A spray tank is weighed in flight by four load cells, and a foot passes its weight to each. The tank is soft HDPE, 4 mm thick, and sags in time under point loads.

Datum: the top of the beam under the cell, at the cell's loading point. x runs outward and y along the beam, which rises toward the rear by 17°. Heights are square to the beam. The cell is 17.8 mm wide and 15 mm high, with an M5 cross thread along x at a height of 8.5 mm. The tank's flat shoulder lies parallel to the beam at a height of 24 mm. At the two front cells it is flat from 29 mm inboard to 18 mm outboard. At the two rear ones it reaches only 14 mm outboard, and from just ahead of the loading point its outer edge runs inward: 55 mm behind that point it lies 9 mm inboard. Past this edge the tank rounds upward at a radius of 18 mm. The foot must not touch the beam, or the reading is wrong.

In the hardest pull-up one foot bears about 350 N, with the tank's own weight. The tank must come off the cells with a hand tool from the side. Fertiliser, pesticide and sun. 4,000 a year.

The tank is HDPE, so the foot is too: the two can be welded, with no hole through the tank and no glue, which HDPE refuses. It is injection-moulded, with the cross hole drilled.

A pad 42 × 110 mm and 4 mm thick spreads the load on the shoulder. At 350 N that is under 0.1 MPa, which keeps sagging low. At the front cells the pad uses most of the flat's width. At the rear ones its rear outer corner overhangs the flat by up to 20 mm, so about 15% of the pad bears nothing and can't be welded. The other 3,900 mm² bear 350 / 3,900 = 0.09 MPa, still under 0.1.

Two long ribs run down beside the cell and stiffen the pad. They are deepest in the middle, where the load gathers, taper toward the ends, and stop 2 mm above the beam.

Three short cross webs fill the 5 mm between the pad and the cell's top, so weight goes down in direct contact. One M5 screw from outside, through a thickened block, keeps the foot in place. As the beam slopes, 350 N × sin 17° = about 100 N also pushes the foot along it, and the screw must hold what friction doesn't. At worst that is 100 / (5 × 4) = 5 MPa on the wall of the hole, a fifth of HDPE's yield strength of about 25 MPa. Removing it frees the tank.

The model, in CadQuery:

```python
"""Tank foot."""

import cadquery as cq

SIDES = (1, -1)
BEAM_H = 70
SHOULDER_W = 59
FOOT_X, FOOT_HALF, FOOT_RIB_X = (-28.5, 13.4), 55, 11.8  # the pads that spread the tank's weight
CELL_H = 15


def block(x0, x1, y0, y1, z0, z1, draft):
    """A rectangular block from z0 down to z1 that narrows on the way."""
    return (
        cq.Workplane("XY", origin=((x0 + x1) / 2, (y0 + y1) / 2, z0))
        .rect(x1 - x0, y1 - y0)
        .extrude(z1 - z0, taper=draft)
    )


def tank_foot_moulding():
    top = SHOULDER_W - BEAM_H / 2
    length = FOOT_X[1] - FOOT_X[0]

    foot = (
        cq.Workplane("XY", origin=(0, 0, top - 4))
        .pushPoints([(side * FOOT_RIB_X, 0) for side in SIDES])
        .rect(2.8, 2 * (FOOT_HALF - 3))
        .extrude(2 - (top - 4), taper=0.5)
    )
    for side in SIDES:
        slope = (
            cq.Workplane("YZ", origin=(FOOT_X[0], 0, 0))
            .polyline([(side * 12, 2), (side * FOOT_HALF, top - 5), (side * FOOT_HALF, 0), (side * 12, 0)])
            .close()
            .extrude(length)
        )
        foot = foot.cut(slope)

    pad = (
        cq.Workplane("XY", origin=(sum(FOOT_X) / 2, 0, top))
        .placeSketch(cq.Sketch().rect(length, 2 * FOOT_HALF).vertices().fillet(3))
        .extrude(-4, taper=1)
    )
    foot = foot.union(pad)
    for y in (-7, 0, 7):
        foot = foot.union(block(FOOT_X[0] + 2, FOOT_RIB_X, y - 1.5, y + 1.5, top - 4, CELL_H, 1))
    return foot.union(block(8.9, 13.2, -12, 12, top - 4, 2, 0.5))


def make_tank_foot():
    hole = cq.Workplane("YZ", origin=(13.2, 0, CELL_H / 2 + 1)).circle(5.5 / 2).extrude(-6)
    return tank_foot_moulding().cut(hole)


result = make_tank_foot()
```
